- Shuts the grease-filled gear room in a robot's wrist and carries the outer ends of what turns inside.
- Datum: the housing's joint face, with x = 0 on the tilt axis.
- Shafts at x 0 and −128. Each brings a ball bearing, already pressed on, 32 outside, standing 9 mm out of the face.
- A fixed 16 mm pin at x −64 stands 5 mm out.
- The aluminium housing is open to radius 43 round x 0 and 50 round x −128; its rim ends at 57 and 63.
- Each bearing takes up to 1.2 kN across its axis.
- Old grease must be let out here.
- Every gram counts at the arm's end. Knocks from boxes. 400 a year.

The bearings are on their shafts before the cover arrives, and no tool can reach behind them. So the cover must slide over both. Seats 0.015 mm tight would stop it, and heat doesn't help. At 100 °C an aluminium bore of 32 mm opens 0.055 mm, which leaves 0.04 mm of play, but the 128 mm between the seats grows by 0.22 mm, while the shafts in the cold housing stay where they are. So the seats are 32 H7 (32.000 to 32.025 mm), drawn at 32.02 mm, and the pin's hole is 16.03 mm, as a ground dowel may be 0.018 mm over its size. The cover then goes on cold. The gears' push doesn't turn with the shafts, so a slide fit is enough for the outer rings. Aluminium keeps the shaft spacing in step with the housing as the wrist warms.

The plate is 15 mm thick, which leaves 6 mm of floor behind the seats. A 26 mm relief, 1 mm deep, keeps the inner rings and shaft ends off that floor. The pin has a reamed hole 5.2 mm deep.

The outline is two arcs joined by straight lines, following the rim, so a simple pattern does it. Seven M5 screws lie along the rim with their heads sunk, out of the way of boxes. A sunk M6 drain opens near the tilt axis.

The part in build123d (millimetres):

```python
"""Gear cover."""

import math
from collections import namedtuple
from build123d import *

Seat = namedtuple("Seat", "name plane d top floor cored fit", defaults=(0, False))  # round face or bore; cored: what is open before
Flat = namedtuple("Flat", "name plane x0 x1 y0 y1 top")  # oblong face, cleared from top down to its plane
Holes = namedtuple("Holes", "name plane spots d depth kind sink", defaults=("plain", None))  # plain, tapped or reamed; sink: (d, depth)
Keyseat = namedtuple("Keyseat", "d z key")  # in a shaft along z, facing +x
Groove = namedtuple("Groove", "z width d root")  # from z up, in the face of diameter d
Teeth = namedtuple("Teeth", "module count start width")
Bearing = namedtuple("Bearing", "bore od width")
Needles = namedtuple("Needles", "bore od width count")
DRAFT = 1.5
STOCK = 3
LEAD_IN = 0.5
PRESS, PUSH = 0.03, 0.02  # on the diameter; a push fit slides by hand
CUTTER = 20  # leaves the corners of the oblong faces
DRILL_POINT = 140
PITCH = {3: 0.5, 4: 0.7, 5: 0.8, 6: 1, 8: 1.25, 10: 1.5, 12: 1.75, 16: 2, 20: 2.5}
CLEAR = {3: 3.4, 4: 4.5, 5: 5.5, 6: 6.6, 8: 9, 10: 11, 12: 13.5, 16: 17.5}


def polar(r, angle, about=(0, 0)):
    return (about[0] + r * math.cos(math.radians(angle)), about[1] + r * math.sin(math.radians(angle)))


def facing(way, x=0.0, y=0.0, z=0.0):
    """A plane that looks along one of the piece's axes. Its x is the piece's x, or y where it looks along x."""
    normal = Vector(*(float(way[1] == axis) for axis in "XYZ")) * (1 if way[0] == "+" else -1)
    return Plane((x, y, z), x_dir=(0, 1, 0) if way[1] == "X" else (1, 0, 0), z_dir=normal)


def centres(a, b):
    return a.module * (a.count + b.count) / 2


def housing(bearing, tight=PRESS):
    return bearing.od - tight


B6002 = Bearing(15, 32, 9)
HK1612 = Needles(16, 22, 12, 22)
TRANSFER_TEETH = Teeth(2, 32, 0, 14)
CROSS_X = -2 * centres(TRANSFER_TEETH, TRANSFER_TEETH)  # the cross shaft, from the tilt axis
CASE_R = (63, 57)
GEAR_COVER_THICK, GEAR_COVER_DRAIN = 15, (28, 0)
GEAR_COVER_SCREWS = [(49.5, 0), *[(x, side * y) for x, y in ((-15, 49.5), (-80, 52), (-160, 46.5)) for side in (1, -1)]]
GEAR_COVER_CUTS = [
    Flat("joint face", facing("+Z"), -205, 70, -75, 75, 6),
    *[Seat("bearing seat", facing("+Z", x), housing(B6002, -PUSH), 0, -B6002.width, 0, True) for x in (CROSS_X, 0)],  # 32 H7: the cover slides over both bearings
    *[Seat("shaft relief", facing("+Z", x), 26, -B6002.width, -B6002.width - 1) for x in (CROSS_X, 0)],
    Holes("idler pin", facing("+Z"), [(CROSS_X / 2, 0)], HK1612.bore + 0.03, 5.2, "reamed"),  # slips over the ground pin
    Holes("screw holes", facing("-Z", z=-GEAR_COVER_THICK), GEAR_COVER_SCREWS, CLEAR[5], GEAR_COVER_THICK, sink=(10, 6)),
    Holes("drain", facing("-Z", z=-GEAR_COVER_THICK), [GEAR_COVER_DRAIN], 6, GEAR_COVER_THICK, "tapped", (16, 6)),
]


def outline(points, radius=0):
    """A face through the points, with its corners rounded by radius or by a point's own third number."""
    corners = [p[:2] for p in points]
    if sum(a[0] * b[1] - a[1] * b[0] for a, b in zip(corners, corners[1:] + corners[:1])) < 0:
        corners.reverse()
    with BuildSketch() as sketch:
        Polygon(*corners, align=None)
        for x, y, *own in points:
            if r := own[0] if own else radius:
                fillet(sketch.vertices().sort_by_distance((x, y, 0))[0], r)
    return sketch.sketch.face()


def oblong(x0, x1, y0, y1, radius=0):
    return outline([(x0, y0), (x1, y0), (x1, y1), (x0, y1)], radius)


def lever(a, ra, b, rb):
    """A face round two circles."""
    way = math.degrees(math.atan2(b[1] - a[1], b[0] - a[0]))
    side = math.degrees(math.acos((ra - rb) / math.dist(a, b)))
    with BuildSketch() as sketch:
        with BuildLine():
            first = ThreePointArc(polar(ra, way + side, a), polar(ra, way + 180, a), polar(ra, way - side, a))
            second = ThreePointArc(polar(rb, way - side, b), polar(rb, way, b), polar(rb, way + side, b))
            Line(first @ 1, second @ 0)
            Line(second @ 1, first @ 0)
        make_face()
    return sketch.sketch.face()


def drafted(face, z0, z1, edge=0, draft=DRAFT):
    """The face, drawn from z0 to z1 with draft; edge rounds its far rim."""
    with BuildPart() as solid:
        extrude(face, abs(z1 - z0), dir=(0, 0, 1), taper=draft)
        if edge:
            fillet(solid.faces().sort_by(Axis.Z)[-1].edges(), edge)
    return (solid.part if z1 > z0 else solid.part.mirror(Plane.XY)).moved(Pos(0, 0, z0))


def spun(points, plane=Plane.XY):
    """Points (r, z), revolved about the plane's z."""
    with BuildPart() as solid:
        revolve(Plane.XZ * outline(points), Axis.Z)
    return solid.part.moved(plane.location)


def drilled_depth(holes):
    """To the end of the drill's full diameter."""
    return holes.depth + {"plain": 0.5, "reamed": 1, "tapped": 2 * PITCH.get(holes.d, 0)}[holes.kind]


def drill_size(holes):
    return {"plain": holes.d, "reamed": round(holes.d) - 0.25, "tapped": holes.d - PITCH.get(holes.d, 0)}[holes.kind]


def cutters(cut):
    """What a machined feature takes away."""
    if isinstance(cut, Seat):
        r = cut.d / 2
        mouth = [(r, cut.top - LEAD_IN), (r + 2 * LEAD_IN, cut.top + LEAD_IN), (0, cut.top + LEAD_IN)] if cut.fit else [(r, cut.top), (0, cut.top)]
        return [spun([(0, cut.floor), (r, cut.floor), *mouth], cut.plane)]
    if isinstance(cut, Flat):
        return [Solid.extrude(cut.plane * oblong(cut.x0, cut.x1, cut.y0, cut.y1, CUTTER / 2), cut.plane.z_dir * cut.top)]
    if isinstance(cut, Groove):
        root, mouth = cut.root / 2, cut.d - cut.root / 2
        return [spun([(root, cut.z), (mouth, cut.z), (mouth, cut.z + cut.width), (root, cut.z + cut.width)])]
    if isinstance(cut, Keyseat):
        return [Plane((cut.d / 2 - cut.key.sunk, 0, cut.z), x_dir=(0, 0, 1), z_dir=(1, 0, 0)) * make_key(cut.key)]
    r, core, deep = cut.d / 2, drill_size(cut) / 2, drilled_depth(cut)
    mouth = [(0, 1), (cut.sink[0] / 2, 1), (cut.sink[0] / 2, -cut.sink[1]), (r, -cut.sink[1])] if cut.sink else [(0, 1), (r, 1)]
    step = [] if cut.kind == "plain" else [(r, -cut.depth), (core, -cut.depth)]
    tool = spun([*mouth, *step, (core, -deep), (0, -deep - core / math.tan(math.radians(DRILL_POINT / 2)))])
    return [tool.moved(cut.plane.location * Pos(x, y)) for x, y in cut.spots]


def machine(cuts):
    """Takes the features out of the part that is being built."""
    if cuts:
        add([tool for cut in cuts for tool in cutters(cut)], mode=Mode.SUBTRACT)


def gear_case(inset=0):
    return lever((CROSS_X, 0), CASE_R[0] - inset, (0, 0), CASE_R[1] - inset)


def gear_cover_body():
    return drafted(gear_case(), STOCK, -GEAR_COVER_THICK, 3)


def make_key(key):
    with BuildPart() as part:
        with BuildSketch():
            SlotOverall(key.length, key.w)
        extrude(amount=key.h)
    return part.part


with BuildPart() as cover:
    add(gear_cover_body())
    machine(GEAR_COVER_CUTS)

result = cover.part
```
